A cross-piece is wanted over the front of a feeder table, to carry a slot scale where the operator behind the table can read it. Datum is the table's middle and the top of its side bars. An upright arm, 16 mm wide, stands at 277 mm on each side; its flat rear face has M4 threads at heights of 25 and 35 mm, and its foot has a bend that reaches 10 mm high on the operator's side of that face. Feeders pass underneath, 210 mm to each side and up to 28 mm high. The scale is a strip 420 x 8 x 1 mm and should stand above the feeders, nearer the operator than the arms. Only the scale and a stray hand load the piece. It lives in room air, and 150 are made a year.

A strip of sheet does this job without tooling: 3 mm S355 in a cold-forming grade, laser-cut, bent and powder-coated black.

It is 570 mm long, enough to cover both arms, and 76 mm high. Two 45 degree bends set the upper edge 18 mm toward the operator and leave an upright band there for the scale. The same bends stiffen the long span, which a flat strip would lack.

The feeder opening is cut 30 mm high, from 228 mm left to 214 mm right, so the feeders clear it on every side. At both ends the lower edge starts at 11 mm, which clears the 10 mm bends of the arms and lets the sheet lie flat against them. To the right of the opening the sheet hangs lower, down to 1 mm.

Two 4.5 mm holes at each end take the M4 screws.

The model, in build123d:

```python
"""Bridge."""

from build123d import *

Y = Vector(0, 1, 0)
Z = Vector(0, 0, 1)
SIDES = (-1, 1)
UP = (Align.CENTER, Align.CENTER, Align.MIN)
CLEAR = {3: 3.4, 4: 4.5, 5: 5.5, 6: 6.6, 8: 9}
CHEEK_T = 16
CHEEK_X = 277
BRIDGE_W = 570
BRIDGE_T = 3
BRIDGE_H = 76
BRIDGE_KNEE = 45
BRIDGE_LEAN = 18
BRIDGE_SCREW_Z, ARM_T = (25, 35), 5


def at(place, way=Z):
    """A place whose z axis points along way."""
    return Plane(place, z_dir=way).location


def drill(places, way, d, depth):
    with Locations(*[at(p, way) for p in places]):
        Cylinder(d / 2, depth, align=UP, mode=Mode.SUBTRACT)


def about(width):
    return -width / 2, width / 2


def fold(plane, middle, t, limits):
    """Sheet along a middle line, bent at an inside radius of t, between limits on the plane's normal."""
    normals = [Z.cross(Vector(b) - Vector(a)).normalized() for a, b in zip(middle, middle[1:])]
    corners = list(zip(middle, normals[:1] + normals, normals + normals[-1:]))
    skins = [(Vector(p) + (a + b) * s * t / 2 / (1 + a.dot(b)), s * a.cross(b).Z) for s in SIDES for p, a, b in corners[::-s]]
    with BuildSketch(plane.offset(limits[0]), mode=Mode.PRIVATE) as section:
        Polygon(*[p for p, _ in skins], align=None)
        for p, inside in skins:
            if abs(inside) > 0.01:
                fillet(section.vertices().sort_by_distance(p)[0], t if inside > 0 else 2 * t)
    extrude(section.sketch, limits[1] - limits[0], dir=plane.z_dir)


end, arm = BRIDGE_W / 2, CHEEK_X - CHEEK_T / 2 - 1
relief = 2 * ARM_T + 1  # it clears the bends of the arms
lower_edge = [(end, relief), (arm, relief), (arm, 1), (228, 1), (228, 8), (214, 8), (214, 36), (207, 36), (207, 30),
              (-228, 30), (-257, 2), (-arm, 2), (-arm, relief), (-end, relief)]
with BuildPart() as p:
    fold(Plane.YZ, [(0, 0), (0, BRIDGE_KNEE), (-BRIDGE_LEAN, BRIDGE_KNEE + BRIDGE_LEAN), (-BRIDGE_LEAN, BRIDGE_H)], BRIDGE_T, about(BRIDGE_W))
    with BuildSketch(Plane.XZ):
        Polygon((-end, 0), (end, 0), *lower_edge, align=None)
    extrude(amount=BRIDGE_T, both=True, mode=Mode.SUBTRACT)
    drill([(s * CHEEK_X, -BRIDGE_T / 2, z) for s in SIDES for z in BRIDGE_SCREW_Z], Y, CLEAR[4], BRIDGE_T)

result = p.part
```
